Each corner of a steel fixture table needs a seat to which a leg is bolted from below.

- Two side plates, 25 mm thick, meet at the corner at a right angle. The leg's axis stands 65 mm from the inner face of each.
- Both plates have a rebate 2 mm deep for this part, with a shoulder that sets its upper face 168 mm below the table's surface. It is welded there.
- The leg ends in a 10 mm plate with four Ø11 holes on an 86 mm square about the axis. M10 × 20 screws come up through them, and must tighten with one key from below.
- The worst load is 11,000 N upward on the axis, with all the work standing over one leg.
- The leg must come off for transport.

With only one key, from below, the screws need threads in the part itself. So it is a plain plate of S355, cut to 134 × 134 mm, with four M10 threads right through on the 86 mm square.

Half of 134 is 67. That is 65 to the side's face and 2 into the rebate, so the pad locates itself in the corner before it is welded.

It is 12 mm thick. The 20 mm screws pass 10 mm of leg plate and hold in the next 10 mm, so they don't come through. If each welded edge takes half the load, bending there is 5,500 × 65 = 357,500 N mm. Over a section of 134 × 12² / 6 = 3,216 mm³ that is 111 MPa, well inside S355.

The model, in CadQuery:

```python
"""Leg pad."""

import cadquery as cq

PAD_W = 134
PAD_T = 12
LEG_BOLTS = 86
LEG_BOLT = 10


def make_leg_pad():
    return (
        cq.Workplane("XY")
        .rect(PAD_W, PAD_W)
        .rarray(LEG_BOLTS, LEG_BOLTS, 2, 2)
        .circle(LEG_BOLT / 2)
        .extrude(PAD_T)
    )


result = make_leg_pad()
```
